A crop sprayer's tank is filled through a neck on its roof. Heights are in mm from the roof's outer face, on the neck's axis.

- Join, leak-tight, to a 3 mm HDPE roof with a 64 mm hole.
- Take a cap with an M72 × 3 female thread. Its skirt ends at height 43, and its seal lands on the neck's top at 62.
- Hold a basket strainer by its rim, 61.6 across and 2 thick, flush with the top. The basket is 55 across.
- Pass a 76 mm hole in the hood, which lies at 39 to 41. A rubber ring with a 66.5 bore, 1.5 thick, rests on the hood and must seal round the neck.
- Survive knocks from a 45 mm filling spout, and a cap closed by hand with 2 N m.
- Resist crop chemicals and sun.
- 200 a year.

The roof is HDPE, so the neck is too: the joint can then be welded, with no gasket. At 200 a year it is turned from tube in one chucking and parted off.

A flange 84 across and 4 thick gives the weld a ring 10 wide outside the hole. Below it, a 63.6 spigot, as long as the roof is thick, centres the neck.

The bore is 58, so the 55 basket passes. A recess 62 across and 2 deep leaves a ledge on which the strainer's rim lies flush, out of the seal's way.

Outside, the body is 67, which stretches the rubber ring by 0.5 and leaves a wall of 4.5. The M72 × 3 thread has 12 mm at full diameter, from 48 to 60, under a 2 mm lead-in. It passes the hood's 76 hole with 2 to spare all round.

The model, in FreeCAD:

```python
"""Filler neck."""

import FreeCAD as App
import Part
from FreeCAD import Vector

TANK_WALL = 3
CROWN_Z = 436
NECK_HOLE = 64
NECK_FLANGE = (84, 4)
NECK_D = 67
NECK_BORE = 58
NECK_TOP = 498
NECK_THREAD = 72
NECK_THREAD_L = 14
STRAINER_RIM = (62, 2)


def turned(profile):
    """The half section through (diameter, z), ready to revolve about z."""
    points = [Vector(d / 2, 0, z) for d, z in profile]
    return Part.Face(Part.makePolygon(points + points[:1]))


NECK_L = NECK_TOP - CROWN_Z
NECK_OUTSIDE = [(NECK_THREAD - 4, NECK_L), (NECK_THREAD, NECK_L - 2), (NECK_THREAD, NECK_L - NECK_THREAD_L), (NECK_D, NECK_L - NECK_THREAD_L), (NECK_D, NECK_FLANGE[1]),
                NECK_FLANGE, (NECK_FLANGE[0], 0), (NECK_HOLE - 0.4, 0), (NECK_HOLE - 0.4, -TANK_WALL)]
NECK_INSIDE = [(STRAINER_RIM[0], NECK_L), (STRAINER_RIM[0], NECK_L - STRAINER_RIM[1]), (NECK_BORE, NECK_L - STRAINER_RIM[1]), (NECK_BORE, -TANK_WALL)]

neck = turned(NECK_OUTSIDE + NECK_INSIDE[::-1]).revolve(Vector(0, 0, 0), Vector(0, 0, 1), 360)

result = neck
Part.show(result)
```
